- Keeps weld spatter and dust off two belts on the side of a robot's forearm, and takes knocks from fixtures.
- Datum: the wrist's bend axis on the forearm's milled side face; x towards the tool, z outwards, mm.
- Forearm face: about 102 high at the rear, narrowing to a round nose of radius 47 about the datum.
- M4 threads at (−200, ±41), (−147, ±45), (−62, ±41) and (47, 0).
- Turning parts above the face: at the datum, a 42 hub to z 6.5 and a 28 hub to z 20; at x −108.5, a shaft to z 8; at x −162, a pulley and shaft to z 15.
- A belt 25 wide over its strands joins the datum and x −162, z 7 to 14.
- Must come off for belt service. 400 a year.

The tallest part is the 28 mm hub, 20 mm above the face, and most of the rim needs no height at all. So the cover is a flat rim 6 mm thick with a raised middle, 25 mm high. Inside it is 21.5 mm deep, which leaves 1.5 mm over the hub; the roof is 3.5 mm.

The middle narrows towards the nose like the forearm under it. Its sides slope in by 8 mm, so the pattern draws easily and a fixture slides off instead of catching. The edges are well rounded for the same reason.

A thin sheet cover would dent into the belts, and a deep pressing needs tools that 400 a year hardly justify. I cast it in A356 sand, rim down over a core, and face the rim so that it seals on the forearm with a thin bead of liquid gasket. A small boss at the nose carries the seventh screw, on the edge of the round outline.

CAD program (FreeCAD, mm):

```python
"""Belt cover. The brief's datum, the wrist's bend axis, lies at x = 390 here; z = 0 is the forearm's face."""

import math
import FreeCAD as App
import Part
from FreeCAD import Vector

UP = Vector(0, 0, 1)
FOREARM_LENGTH = 390
STOCK = 3  # left on a casting where it is machined
DRAFT = math.tan(math.radians(1.2))
LEAD_IN = 0.5
CLEARANCE = {3: 3.4, 4: 4.5, 5: 5.5, 6: 6.6, 8: 9, 16: 17.5}
FOREARM_HALF = 51
NOSE_R = 47
WAIST_X = (296, 334)
BELT_COVER_X, BELT_RIM, BELT_COVER_H = 178, 6, 25
BELT_SCREWS = [*((x, s * z) for x, z in ((190, 41), (243, 45), (328, 41)) for s in (-1, 1)), (437, 0)]
BULGE = [(197, -41, 22), (304, -41, 40), (338, -32, 40), (422, -32, 32), (422, 32, 32), (338, 32, 40), (304, 41, 40), (197, 41, 22)]


def turns(corners):
    """Each corner (x, y, radius) of an outline, with the directions in and out."""
    points = [Vector(x, y, 0) for x, y, r in corners]
    for k, (p, c) in enumerate(zip(points, corners)):
        yield p, (p - points[k - 1]).normalize(), (points[(k + 1) % len(points)] - p).normalize(), c[2]


def inset(corners, by):
    """An anticlockwise outline moved inwards."""
    moved = []
    for p, a, b, r in turns(corners):
        q = p + Vector(-a.y - b.y, a.x + b.x, 0) * (by / (1 + a.dot(b)))
        moved.append((q.x, q.y, r - math.copysign(1, a.cross(b).z) * by))
    return moved


def outline(corners, height):
    """A wire of straight lines with rounded corners."""
    arcs = []
    for p, a, b, r in turns(corners):
        p = p + UP * height
        half = a.getAngle(b) / 2
        start = p - a * (r * math.tan(half))
        middle = p + (b - a).normalize() * (r * (1 / math.cos(half) - 1))
        end = p + b * (r * math.tan(half))
        if arcs and (start - arcs[-1][-1]).Length < 1e-5:
            # two quarter turns that meet make one round nose
            arcs[-1] = (arcs[-1][0], start, end)
        else:
            arcs.append((start, middle, end))
    edges = []
    for before, arc in zip(arcs[-1:] + arcs, arcs):
        edges.append(Part.LineSegment(before[-1], arc[0]).toShape())
        edges.append(Part.Arc(*arc).toShape())
    return Part.Wire(edges)


def dome(plan, low, high, taper, edge):
    """A drafted block with a rounded top edge: the outside of a cover, or the room in it."""
    block = Part.makeLoft([outline(plan, low), outline(inset(plan, taper), high)], True, True)
    return block.makeFillet(edge, [e for e in block.Edges if e.CenterOfMass.z > high - 0.01])


def forearm_side(start, corner):
    """The forearm from the side: a box that narrows to the round nose."""
    lower = [(start, -FOREARM_HALF, corner), (WAIST_X[0], -FOREARM_HALF, 60), (WAIST_X[1], -NOSE_R, 60), (FOREARM_LENGTH + NOSE_R, -NOSE_R, NOSE_R)]
    return lower + [(x, -z, r) for x, z, r in reversed(lower)]


def screw_post():
    """The round boss at the nose, with its seam turned into the cover."""
    foot = Vector(BELT_SCREWS[-1][0], 0, -STOCK)
    length = BELT_RIM + STOCK
    post = Part.makeCone(7, 7 - length * DRAFT, length, foot)
    post = post.makeFillet(1, [e for e in post.Edges if e.CenterOfMass.z > BELT_RIM - 0.01])
    post.rotate(foot, UP, 180)
    return post


def belt_cover_skin():
    skin = dome(forearm_side(BELT_COVER_X, 12), -STOCK, BELT_RIM, 0.3, 1.5)
    skin = skin.fuse(screw_post()).removeSplitter()
    skin = skin.fuse(dome(BULGE, BELT_RIM - 1, BELT_COVER_H, 8, 9)).removeSplitter()
    return skin.cut(dome(inset(BULGE, 1.5), -STOCK, BELT_COVER_H - 3.5, 9.5, 5))


face = Part.makeBox(274, 108, 2 * STOCK, Vector(311 - 274 / 2, -108 / 2, -2 * STOCK))
holes = [Part.makeCylinder(CLEARANCE[4] / 2, BELT_RIM + LEAD_IN, Vector(x, y, -LEAD_IN)) for x, y in BELT_SCREWS]

cover = belt_cover_skin().cut(face)
for hole in holes:
    cover = cover.cut(hole)

result = cover.removeSplitter()
Part.show(result)
```
